Each hub motor of a robotic mower turns on a fixed axle that also brings two cables, 3.6 and 3 mm thick, from the motor into the chassis. A ribbed rubber plug for a 9 mm bore seals them where they leave the axle's inboard end, which lies in the wet. Positions count from the tyre's middle. Two 6002 bearings (15 bore, 9 wide) lie from 28 to 19 inboard and from 8 to 17 outboard; their inner rings stand still and slide on. A 15 mm lip seal lies from 28.4 to 35.4 inboard. The stator's bore is Ø18 with a flat 8 from the axis, and reaches from 3 inboard to 7 outboard. A clamp 48 long, its middle 80 inboard, grips from above and below on faces 12 apart and also fixes the axle endways. Shocks reach 270 N upward at the tyre's middle, and torque 9 N·m. It gets wet; 100,000 a year.

The worst section is at the clamp's outer edge, 56 mm from the load: 270 × 56 = 15.1 N·m. A Ø14 shank with 12 mm across its flats and a 9 mm bore has a modulus of 194 mm³, so it sees 78 MPa in bending. The torque of 9 N·m adds about 30 MPa of shear in the wall under the flats, which is 1.5 mm thick there; together that makes 94 MPa. Stainless 303 carries that, resists rust and cuts freely, which suits a part that is all drilling, turning and milling.

The shank is Ø14 so that inner bearing and seal pass over it; a 2 mm taper then lifts the lip onto the Ø14.98 journal. A collar between the bearings gives both inner rings a shoulder. At Ø18.03 it also holds the stator by a press fit, and a milled flat takes the torque and stops the stator at its place.

The clamp's flats end in shoulders 48.3 mm apart, which fix the axle endways to within 0.3 mm. Shoulders 48 mm apart would leave the 48 mm clamp no play, and one that is a tenth over size would not go in. The bore runs from the inboard end to under the collar, where an 8 mm wide slot lets the cables out between the bearings.

The model, in build123d:

```python
"""Axle, drawn along z from the tyre's middle: +z points outboard, and +y points up on the mower."""

import math
from build123d import *

DRAFT = 1.5
HALF_TRACK = 201
AXLE_D, AXLE_SHANK, AXLE_COLLAR, AXLE_BORE, AXLE_FLATS = 15, 14, 18, 9, 12
AXLE_END = -108
AXLE_TIP = 17
BEARING_Z = (-28, 8)
JOURNAL_D, JOURNAL_END = AXLE_D - 0.02, -38  # the outer rings turn under the load and are pressed; the inner rings stand still and slide on
COLLAR_PRESS, STATOR_FLAT, STATOR_SEAT = 0.03, 8, -3  # the stator is pressed over a flat, up to the flat's end
CLAMP_Y = 121
CLAMP_L, CLAMP_PLAY = 48, 0.3  # the clamp's length, and its play between the shoulders


def polar(radius, angle):
    return radius * math.cos(math.radians(angle)), radius * math.sin(math.radians(angle))


def lean(height, angle=DRAFT):
    return height * math.tan(math.radians(angle))


def oblong(plane, length, width, radius):
    face = Face.make_rect(length, width)
    return (face.fillet_2d(radius, face.vertices()) if radius else face).moved(plane.location)


def pad(at, root, tip, length, width, radius, draft=DRAFT, plane=Plane.XY, turn=0):
    """A block with round corners, of the given size at its tip and drafted towards its root."""
    grow, x, y = lean(abs(tip - root), draft), length / 2 - radius, width / 2 - radius
    faces, ends = [], ((root, radius + grow), (tip, radius))
    for k, (i, j) in enumerate(((1, 1), (-1, 1), (-1, -1), (1, -1))):
        out, on = Vector(*polar(1, 90 * k)), Vector(*polar(1, 90 * k + 90))
        here, ahead = Vector(i * x, j * y), Vector(-j * x, i * y)
        if radius:
            faces.append(Face.revolve(Edge.make_line(*(here + out * r + Vector(0, 0, z) for z, r in ends)), 90, Axis(here, (0, 0, 1))))
        side = [[c + (on + out * (way * (not radius))) * r + Vector(0, 0, z) for c, way in ((here, 1), (ahead, -1))] for z, r in ends]
        faces.append(Face(Wire.make_polygon(side[0] + side[1][::-1])))
    faces += [oblong(Plane.XY.offset(z), 2 * (x + r), 2 * (y + r), r if radius else 0) for z, r in ends]
    return Solid(Shell(faces)).moved(plane.location * Location((at[0], at[1]), turn))


AXLE_SLOT, AXLE_DRILL = (-18.4, -4), -12
AXLE_FLAT_ENDS = [CLAMP_Y - HALF_TRACK + way * (CLAMP_L + CLAMP_PLAY) / 2 for way in (-1, 1)]  # the clamp lies between these two shoulders, which set the track


def stator_flat(length):
    return pad((0, -STATOR_FLAT - 1), STATOR_SEAT, STATOR_SEAT + length, 12, 2, 0, 0)


r, journal, collar, inner, outer = AXLE_SHANK / 2, JOURNAL_D / 2, (AXLE_COLLAR + COLLAR_PRESS) / 2, BEARING_Z[0] + 9, BEARING_Z[1]
with BuildPart() as axle:
    with BuildSketch(Plane.XZ):
        Polygon((AXLE_BORE / 2, AXLE_END + 0.5), (AXLE_BORE / 2 + 0.3, AXLE_END), (r - 0.5, AXLE_END), (r, AXLE_END + 1.5), (r, JOURNAL_END - 2), (journal, JOURNAL_END), (journal, inner), (collar, inner),
                (collar, outer - 0.5), (collar - 0.5, outer), (journal, outer), (journal, AXLE_TIP - 0.5), (journal - 0.5, AXLE_TIP), (0, AXLE_TIP), (0, AXLE_DRILL + lean(AXLE_BORE / 2, 20)), (AXLE_BORE / 2, AXLE_DRILL), align=None)
    revolve(axis=Axis.Z)
    for side in (-1, 1):
        with Locations((0, side * (AXLE_FLATS / 2 + 2), sum(AXLE_FLAT_ENDS) / 2)):
            Box(20, 4, CLAMP_L + CLAMP_PLAY, mode=Mode.SUBTRACT)
    add(stator_flat(12), mode=Mode.SUBTRACT)
    with BuildSketch(Plane.XZ):  # the cable's way out
        with Locations((0, sum(AXLE_SLOT) / 2)):
            SlotOverall(AXLE_SLOT[1] - AXLE_SLOT[0], 8, rotation=90)
    extrude(amount=-collar - 1, mode=Mode.SUBTRACT)

result = axle.part
```
